The top of a street washer's plastic fender needs support from the frame, yet the fender must pull off sideways once two screws in its outer lip are out. Make the bracket that stays inside the fender; 120 a year.

Datum is the lower edge of a slot in the frame's 3 mm side plate, at its outer face. The slot is 106 wide and 6 high, and a frame tube lies 7.8 above its lower edge behind the plate. The fender's roof has its underside 53 above the datum at 48 out, and falls outward by 15°. The wheel arch's skin passes 35 below the datum. The lip's screws are 261 out. A technician may put a foot on the roof, 800 N at about 104 out. It works in spray and heat.

A tongue that slips into the slot carries the fender downward and upward but lets it slide out sideways, so the bracket needs no screw. One strip of 5052-H32, 4.76 thick and 100 wide, is laser cut and bent twice. It needs no coating in spray, and this alloy bends without cracking at an inside radius of 1.25 thicknesses.

The level tongue enters the slot with about 1.2 mm of play in height and 6 in width, and reaches 17 mm past the plate's outer face. The strip then climbs at about 46° and turns down to follow the roof's 15° slope.

That pad is about 72 × 100 mm flat and is glued to the skin, which spreads the load and leaves no screw heads outside.

Under the foot the slot takes 800 × 157 / 261 = 481 N. At the upper bend, 66 mm out, that is 32 N m on 378 mm³, or 84 MPa. The moment is highest under the foot, 104 mm out: 50 N m, or 132 MPa if the skin gives the pad no help. The alloy yields at 160 MPa or more, so it holds.

CAD program (FreeCAD, mm):

```python
"""Fender bracket.

x points outward from the robot's centre plane, z up from the ground, and y = 0 is the middle of the slot.
The brief's datum lies at x = 420.3, z = 480.
"""

import math
import FreeCAD as App
import Part
from FreeCAD import Vector

AXLE_Y = -555
BACK = Vector(0, 1, 0)
WALL = 4
FLANK_X = 468
FENDER_X = 685
FENDER_TOP = 537


def flat(a, b, c, inside):
    """A flat facet through three corners, facing away from a point inside."""
    a, b, c = Vector(a), Vector(b), Vector(c)
    normal = (b - a).cross(c - a).normalize()
    return a, -normal if normal.dot(Vector(inside) - a) > 0 else normal


def spot(facet, near, sunk=0):
    """The place on a facet nearest to a point."""
    origin, normal = facet
    near = Vector(near)
    return near - normal * ((near - origin).dot(normal) + sunk)


RAIL_X = 395
IN_FENDER = (500, -600, 350)
FENDER_ROOF = flat((FLANK_X, 0, FENDER_TOP), (FLANK_X, AXLE_Y, FENDER_TOP), (FENDER_X, AXLE_Y, 478), IN_FENDER)
T5 = 4.76
RAIL = 44.45
RAIL_OUT = RAIL_X + RAIL / 2
TONGUE_Z, TONGUE_W = 480, 100  # the fender's bracket lies in a slot of the side plate
GLUE_LINE = 0.15
FENDER_PAD = [spot(FENDER_ROOF, (x, AXLE_Y, 520), WALL + GLUE_LINE + T5 / 2) for x in (485, 565)]
FENDER_BRACKET = [(RAIL_OUT - 14, TONGUE_Z + T5 / 2), (445, TONGUE_Z + T5 / 2), *((p.x, p.z) for p in FENDER_PAD)]
path = FENDER_BRACKET
thickness = T5
width = TONGUE_W
radius = 1.75 * thickness

points = [Vector(x, -width / 2, z) for x, z in path]
legs = [(b - a).normalize() for a, b in zip(points, points[1:])]

# points and directions along the middle of the strip, three for each bend
stations = [(points[0], legs[0])]
for corner, u, v in zip(points[1:], legs, legs[1:]):
    half = u.getAngle(v) / 2
    reach = radius * math.tan(half)
    inward = (v - u).normalize()
    stations += [
        (corner - u * reach, u),
        (corner + inward * (radius / math.cos(half) - radius), (u + v).normalize()),
        (corner + v * reach, v),
    ]
stations.append((points[-1], legs[-1]))


def outline(offset):
    """One long side of the strip's profile, with its end points."""
    p = [point + way.cross(BACK) * offset for point, way in stations]
    edges = [Part.LineSegment(p[0], p[1]).toShape()]
    for i in range(1, len(p) - 1, 3):
        edges.append(Part.Arc(p[i], p[i + 1], p[i + 2]).toShape())
        edges.append(Part.LineSegment(p[i + 2], p[i + 3]).toShape())
    return edges, p[0], p[-1]


upper, upper_start, upper_end = outline(thickness / 2)
lower, lower_start, lower_end = outline(-thickness / 2)
profile = Part.Wire(
    upper
    + [Part.LineSegment(upper_end, lower_end).toShape()]
    + lower[::-1]
    + [Part.LineSegment(lower_start, upper_start).toShape()]
)
strip = Part.Face(profile).extrude(BACK * width)

result = strip
Part.show(result)
```
